A robot's wheel turns at 32 rpm on a fixed plastic stub axle, and something must stop it sliding off. Take the stub's end face as datum: it is 19.4 mm across, with a central pilot hole for a 4.8 × 16 thread-forming screw whose head is 9 mm wide and 4 mm high. The wheel's bush, 25 mm outside, and the hub round it, 29.7 mm outside, both end 0.3 mm short of that face. A side cover begins 7.2 mm beyond it. Sliding the robot sideways on land pushes the wheel outward with about 50 N. Everything runs in pool water without grease. Each robot has two, so 40,000 a year.

A plain disc does it: 28 mm across, 2.5 mm thick, with a 5.3 mm hole. The screw clamps it on the stub and not on the wheel, so the wheel keeps its 0.3 mm of play however hard the screw is driven. The disc overlaps the whole end of the bush and part of the hub.

With the 4 mm screw head the stack is 6.5 mm, which leaves 0.7 mm to the side cover. A 50 N push lifts the rim away from the stub, so the disc bends from the edge of the screw head, 4.5 mm from the axis. The push acts about 12 mm out: 50 N × 7.5 mm, spread over the 28 mm round the head, bends the 2.5 mm disc to about 13 MPa, and acetal yields at about 60 MPa.

Acetal slides well in water and does not swell or rust. It is injection moulded with the mould parted on the flat inner face, and the outer edge is bevelled.

CAD program (CadQuery, mm):

```python
"""Hub cap."""

import cadquery as cq

WALL = 2.5
BIG = (4.8, 16, 3.8, 5.3, 10)

# A half section (r, z) to revolve about z.
result = (
    cq.Workplane("XZ")
    .polyline([(BIG[3] / 2, 0), (14, 0), (14, 1.5), (13, WALL), (BIG[3] / 2, WALL)])
    .close()
    .revolve(360, (0, 0, 0), (0, 1, 0))
)
```
